Under the battery tray of a pallet truck's carriage, the force of the lifting ram has to get from two uprights near the middle out to the lugs that hold the crank shaft. The uprights deliver it at 44 mm either side of the centre line: 33 kN in all at full load, 47 kN in an overload, pulling upward. The lugs' inner faces stand 142 mm either side. The tray's underside is the upper limit, and it is 200 mm above the floor with the forks down. Two ribs, 12 mm thick and 90 mm deep, meet the piece from behind in line with the uprights. One is needed per truck, 200 a year.

This is a short beam loaded at two points, 98 mm in from each end. In an overload the moment is 23.5 kN × 98 mm = 2.3 kN m.

A plate on edge does this with the least steel. At 12 x 100 mm the section modulus is 12 × 100²/6 = 20,000 mm³ and the stress 115 MPa, about a third of what S355 yields at. Laid flat, the same plate would have 2,400 mm³ and would yield.

It is 284 mm long, so it fits between the lugs and is welded to their faces, to the tray above and to both ribs. Being 10 mm deeper than the ribs, it leaves room for the weld under their ends. The underside stays 100 mm above the floor. The outline is a plain rectangle, laser cut, with no holes or machining.

CAD program (FreeCAD, mm):

```python
"""Cross member."""

import FreeCAD as App
import Part
from FreeCAD import Vector

FORK_X = 200
CHEEK_X, CHEEK_T = 243, 15
LUG_X = 2 * FORK_X - CHEEK_X - CHEEK_T
BATTERY_TRAY_Z = 200
COLUMN_T = 12
COLUMN_TOE, CROSS_DEPTH = -140, 100  # ribs under the columns and a cross member lead the ram's 3.7 kNm edgewise into the crank lugs

member = Part.makeBox(2 * LUG_X, COLUMN_T, CROSS_DEPTH, Vector(-LUG_X, COLUMN_TOE, BATTERY_TRAY_Z - CROSS_DEPTH))

result = member
Part.show(result)
```
